The plugs of the vertical slide's servo lie in a room inside the machine's cast-iron column. That room is open at the column's back, and the column stands in the wet cell. Design what closes it.

Heights are from the column's foot, widths from its middle. The back is flat and 200 mm wide. The opening is 168 mm wide and runs from 460 to 661 mm high. The iron beside it is 16 mm wide. Below it a web 16 mm high separates it from the next opening, which may stay open. Above it the column ends at 680 mm, with its top edge rounded to 4 mm.

The chamber's wall stands 23 mm behind the column's back. Mist and splashes of water with silicon sludge reach this side; nothing presses on the part. It must come off for service with ordinary tools. Quantity: 40 a year.

Nothing loads this part, so a flat sheet is enough. It is laser-cut from 1.5 mm 304, which stands the water without paint, and then passivated. Even with screw heads on it, it takes up only a few of the 23 mm to the chamber's wall.

The sheet is 200 mm wide, the full width of the column, so it laps the iron by 16 mm on each side. It runs from 440 to 676 mm high. The top edge stops 4 mm below the column's top because the flat ends there; higher up the sheet would stand off the rounded edge and catch water behind it.

Six M4 screws hold it. They sit 92 mm from the middle, centred in the 16 mm side walls. The lowest pair is at 452 mm, the middle of the web, and the highest at 668 mm, in the iron above the opening. A third pair halfway up cuts the free length of each side from 216 to 108 mm, so that the thin sheet stays down on the iron. The corners are rounded to 4 mm.

The model, in build123d:

```python
"""Column cover."""

from build123d import *

UP = (0, 0, 1)
DOWN = (0, 0, -1)
RIGHT = (1, 0, 0)
LEFT = (-1, 0, 0)
BACK = (0, 1, 0)
CUT = Mode.SUBTRACT
CLEAR = {3: 3.4, 4: 4.5, 5: 5.5, 6: 6.6, 8: 9, 12: 13.5}  # clearance holes
TUBE = 50
PLATE_T = 12
BED_RAIL_Z = 433
BED_Z = BED_RAIL_Z + TUBE / 2 + PLATE_T
BED_H = 170
TABLE_Z = BED_Z + BED_H
PLINTH_W = 200
PLINTH_H = 60
WAYS_Z = TABLE_Z + PLINTH_H
WET = 1.5
CARRIAGE_L = 200
BELLOWS_L = 120
END_X = CARRIAGE_L / 2 + BELLOWS_L
END_T = 15
WAFER_Z = 980
HEAD_RISE = 165
COLUMN_D = 125
COLUMN_MID = WAFER_Z + HEAD_RISE - WAYS_Z
COLUMN_H = COLUMN_MID + END_X + END_T
COLUMN_COVER_Z, COLUMN_COVER_SCREWS = (440, COLUMN_H - 4), [(-COLUMN_D, y, z) for y in (-92, 92) for z in (452, 560, 668)]


def span(size, middle=0):
    return middle - size / 2, middle + size / 2


def at(point, way=UP):
    """A place whose z axis points along way."""
    return Plane(point, x_dir=UP if way[0] and way[1] else BACK if way[0] else RIGHT, z_dir=way).location


def block(x, y, z, mode=Mode.ADD, r=0, along=Axis.Z):
    """A box between three spans, with the edges along one axis rounded."""
    box = Solid.make_box(*(abs(b - a) for a, b in (x, y, z)), Plane((min(x), min(y), min(z))))
    add(box.fillet(r, box.edges().filter_by(along)) if r else box, mode=mode)


def rods(d, length, points, way=UP, mode=Mode.ADD):
    with Locations(*[at(p, way) for p in points]):
        Cylinder(d / 2, length, align=(Align.CENTER, Align.CENTER, Align.MIN), mode=mode)


def drill(d, depth, points, way=DOWN):
    rods(d, depth, points, way, CUT)


with BuildPart() as cover:  # shuts the back of the room that the motor's plugs lie in
    block((-COLUMN_D - WET, -COLUMN_D), span(PLINTH_W), COLUMN_COVER_Z, r=4, along=Axis.X)
    drill(CLEAR[4], WET, COLUMN_COVER_SCREWS, LEFT)

result = cover.part
```
